- Keeps water out of a battery bay, between the hull's rear wall and a flat steel hatch. The hatch is opened whenever the battery is changed.
- Datum: the centre of the hatch, which is 408 × 218 with 8 mm corners. The opening behind it has the same centre and is 354 × 180 with 6 mm corners.
- Twelve M6 screws hold the hatch: at 0, 95 and 190 to either side along lines 99 above and below the centre, and at 190 to either side on the centre line.
- Round each screw stands a steel ring, 12 across and 2 high, which stops the hatch. The rings must not fall out when the hatch is off.
- IP65, dirty water, frost.
- Yearly need: 100.

With the hatch stopped at 2 mm by the rings, the seal only has to be thicker than that and soft enough to give. I choose closed-cell EPDM foam, 3 mm thick: it is squeezed by a third, and its cells do not soak up water.

It is one frame without joints, cut by laser from sheet. Its outside follows the hatch and its inside follows the opening, so it uses all the land there is. The narrowest place is above and below, where 3.3 mm of foam remains between a ring's hole and the opening.

The holes are 11.5 mm for 12 mm rings. The foam therefore grips each ring and keeps it in place while the hatch is away. One face is glued to the rear wall, so the seal stays on the hull when the drawer comes out.

The model, in CadQuery:

```python
"""Hatch gasket."""

import cadquery as cq

GASKET_T = 3
STOP_RING_D = 12
HATCH_Z, HATCH_W, HATCH_H = 240, 408, 218
PORT_W, PORT_H, PORT_Z = 354, 180, 240  # the battery's way in
HATCH_SCREWS = [(x, z) for x in (-190, -95, 0, 95, 190) for z in (-99, 0, 99) if z or abs(x) == 190]

port = (
    cq.Workplane("XY")
    .center(0, PORT_Z - HATCH_Z)
    .rect(PORT_W, PORT_H)
    .extrude(GASKET_T)
    .edges("|Z")
    .fillet(6)
)

hatch = (
    cq.Workplane("XY")
    .rect(HATCH_W, HATCH_H)
    .extrude(GASKET_T)
    .edges("|Z")
    .fillet(8)
    .cut(port)
)

screw_holes = (
    cq.Workplane("XY")
    .pushPoints(HATCH_SCREWS)
    .circle((STOP_RING_D - 0.5) / 2)
    .extrude(GASKET_T)
)

result = hatch.cut(screw_holes)
```
